- One of a pair, above and below, that guide a removable X-ray grid inside a detector.
- Datum: a steel mounting plate (height 0) and the detector's middle.
- Grid: 5 mm thick, its middle plane at height 32, its edges 235 mm from the middle; 2.2 kg, slid in by hand many times a day.
- Beneath it a sensor stack, 21 mm high, reaches 230 mm from the middle.
- A frame for the front plate rests at height 40, and brings 250 N to each rail when a patient leans on it.
- Plate and frame share M4 screw positions 245 mm from the middle, at −190, 0 and 190 along the rail.
- The grid enters by a slot from height 23 to 37, which is 232 mm along from the middle.
- Dry and clean, no grease; 400 a year.

Grease has no place next to the image, so the rail is acetal, on which a steel grid frame slides dry. Flat bar is sawn to 462 mm and grooved on the mill.

The groove is 5.6 mm wide for the 5 mm grid and 5 mm deep. With half a millimetre of play at each edge, the grid stands on the lower groove's floor and still engages by 4 mm above. At the mouth it flares to 15 mm over 30 mm, wider than the slot, so a grid pushed in askew finds its way. Both ends are flared; turned over, the same part serves above and below.

The bar is 40 mm high and doubles as the post for the front frame, with long M4 screws passing through 4.5 mm holes into the plate. Its inner face stays half a millimetre off the sensors.

The model, in CadQuery:

```python
"""Grid rail. The mounting plate lies at x = -80, so height is x + 80; y runs along the rail, and y and z start at the detector's middle."""

import cadquery as cq

BEZEL_BACK = -232
SLOT_X = (-57, -43)
CHASSIS_X = -80
GRID_X, GRID_T, GRID_Z, GRID_RAIL_TOP, FLARE_L = -48, 5, 235, -40, 30
RECEPTOR = 460
CLEAR = {3: 3.4, 4: 4.5, 5: 5.5, 6: 6.6, 8: 9, 10: 11, 12: 13.5}        # ISO 273 medium

GRID_RAIL_HOLES = [(y, GRID_Z + 10) for y in (-190, 0, 190)]
GRID_RAIL_Y, GRID_RAIL_Z, GROOVE_Z = -BEZEL_BACK - 1, (RECEPTOR / 2 + 0.5, GRID_Z + 18.5), GRID_Z + 0.5


def grid_groove():
    """Its mouths flare wider than the bezel's slot, and lead the grid in."""
    x0, x1 = GRID_X - GRID_T / 2 - 0.3, GRID_X + GRID_T / 2 + 0.3
    m0, m1 = SLOT_X[0] - 0.5, SLOT_X[1] + 0.5
    ends = [GRID_RAIL_Y - FLARE_L, GRID_RAIL_Y - 1, GRID_RAIL_Y]
    half = [*zip((x1, m1, m1), ends), *zip((m0, m0, x0), ends[::-1])]
    return (
        cq.Workplane("XY", origin=(0, 0, GRID_RAIL_Z[0]))
        .polyline(half + [(x, -y) for x, y in reversed(half)])
        .close()
        .extrude(GROOVE_Z - GRID_RAIL_Z[0])
    )


def make_grid_rail():
    rail = cq.Workplane("XY", origin=(CHASSIS_X, 0, GRID_RAIL_Z[0])).box(
        GRID_RAIL_TOP - CHASSIS_X,
        2 * GRID_RAIL_Y,
        GRID_RAIL_Z[1] - GRID_RAIL_Z[0],
        centered=(False, True, False),
    )
    holes = (
        cq.Workplane("YZ", origin=(CHASSIS_X, 0, 0))
        .pushPoints(GRID_RAIL_HOLES)
        .circle(CLEAR[4] / 2)
        .extrude(-CHASSIS_X)
    )
    return rail.cut(grid_groove()).cut(holes)


result = make_grid_rail()
```
